- The domed cap over a drone's camera turret needs something to screw down to. This part provides it, right above the pan motor's sensor board.
- Datum: the pan axis, and the top of the sensor board at z = 0.
- Below: two M2 screws, opposite each other on a 27 mm circle, run down through the board into the motor. The board's components need 3 mm clear, so a spacer sleeve on each screw, 4 mm across and 3 mm long, stands between the board and this part.
- Above: the cap has four legs, 6.4 mm across, on an 18 mm circle at 45° to those screws. They end at z = 5, and an M2 screw comes down through each.
- Moving leads run down the axis through a 7 mm bush in the board.
- Load: about 3 N of air load on the cap, plus the pull of its screws.
- The cap comes off for service.
- 100 a year.

Only 2 mm of height is left between the board's clearance and the cap's legs, so the part has to be a flat plate with threads in it. In plastic, M2 threads that short would strip after a few services. In 6061-T6, 2 mm gives five turns, enough for a cap that sees 3 N of air load.

The shape is a 25 mm disc with two ears, 7 mm wide and 34 mm over their ends. The disc just covers the four legs, whose outer edges reach a radius of 12.2 mm. The ears carry 2.4 mm holes for the screws that go down into the motor.

A 9 mm hole in the middle is wider than the bush below, so the leads can twist without touching an edge. Laser cutting gives the whole outline. The four M2 holes are then tapped, and tumbling takes off the burr.

CAD program (build123d, mm):

```python
"""Crown plate. Here z = 0 is its underside, 3 mm above the top of the sensor board."""

from build123d import *

CUT = Mode.SUBTRACT
CLEAR = {2: 2.4, 2.2: 2.5, 2.5: 2.9, 3: 3.4, 4: 4.5, 5: 5.5}
CROWN_R = 9
HUB_SCREW_R = 13.5
SPIDER_T = 2


def boss(d, z0, z1, places=((0, 0, 0),), mode=Mode.ADD):
    """A cylinder along Z of each place."""
    with Locations(*places), Locations((0, 0, (z0 + z1) / 2)):
        Cylinder(d / 2, abs(z1 - z0), mode=mode)


def bore(d, z0, z1, places=((0, 0, 0),)):
    boss(d, z0, z1, places, CUT)


def ring_of(radius, count, start=0):
    return [Rot(0, 0, start + 360 * k / count) * Pos(radius, 0, 0) for k in range(count)]


ENCODER_HOLES = ring_of(HUB_SCREW_R, 2)
CROWN_HOLES = ring_of(CROWN_R, 4, 45)

with BuildPart() as plate:
    with BuildSketch():
        Circle(CROWN_R + 3.5)
        SlotCenterToCenter(2 * HUB_SCREW_R, 7)
        Circle(4.5, mode=CUT)
    extrude(amount=SPIDER_T)
    bore(CLEAR[2], 0, SPIDER_T, ENCODER_HOLES)
    bore(2, 0, SPIDER_T, CROWN_HOLES)  # M2

result = plate.part
```
